On a robot's brush spindle, 12 mm thick and turning at 450 rpm, a lip seal needs something to run on that greasy grit won't score. Measured upwards from the back of the cup brush, the piece fills the space to the lower bearing's inner ring at 6.5 mm; a fixed cap begins at 2 mm and holds a 16 x 22 x 4 seal from there, whose lip touches at about 3 mm. The brush has a plain 16 mm bore, and a nut below clamps brush, piece and inner ring together with about 4 kN. The piece enters the seal from below; 200 a year.

Grit under the lip would soon groove soft steel, so the sleeve is stainless 420: turned and bored, hardened, then plunge ground to 16 mm where the lip runs. As a separate piece, it spares the whole spindle that treatment.

A plain 16 mm sleeve would drop into the brush's 16 mm bore. A flange 28 mm across and 1.5 mm thick backs the brush instead. It also spins 0.5 mm below the cap and throws dirt away from the seal.

At the top, a cone 2 mm long narrows to 14 mm and opens the lip as the sleeve goes in. Between cone and flange 3 mm of ground land remains, and the lip runs about in its middle.

Around its chamfered bore mouth, the cone's small end meets the bearing's ring on some 28 mm², so 4 kN presses with about 140 MPa, no trouble for hardened steel. The bore is 12.05 mm, an easy slide onto the spindle. Retaining compound fills the gap, or water could creep through it past the lip.

The model, in OpenSCAD:

```openscad
// Seal sleeve. The lip seal runs on it; its flange backs the cup and throws dirt off the seal. The model has its finished size, with no stock for grinding.

$fn = 96;

B6901 = [12, 24, 6];
BRUSH_SEAL = [16, 22, 4];
BRUSH_LEAD_IN = [14, 2];
EDGE = 0.3;  // chamfer
SLIP = 0.05;
CAP_BEARING_Z = 42.5;
CUP_TOP = 36;
SEAL_SLEEVE_FLANGE = [28, 1.5];

SLEEVE_BORE = B6901[0] + SLIP;
SLEEVE_L = CAP_BEARING_Z - CUP_TOP;

// Half the section of the sleeve, through (radius, z) points.
module half_section() {
    bore = SLEEVE_BORE / 2;
    flange = SEAL_SLEEVE_FLANGE[0] / 2;
    flange_top = SEAL_SLEEVE_FLANGE[1];
    seal = BRUSH_SEAL[0] / 2;

    polygon([
        // flange
        [bore + EDGE, 0],
        [flange - EDGE, 0],
        [flange, EDGE],
        [flange, flange_top - EDGE],
        [flange - EDGE, flange_top],
        // seal's running face and lead-in
        [seal, flange_top],
        [seal, SLEEVE_L - BRUSH_LEAD_IN[1]],
        [BRUSH_LEAD_IN[0] / 2, SLEEVE_L],
        // bore
        [bore + EDGE, SLEEVE_L],
        [bore, SLEEVE_L - EDGE],
        [bore, EDGE]
    ]);
}

rotate_extrude() half_section();
```
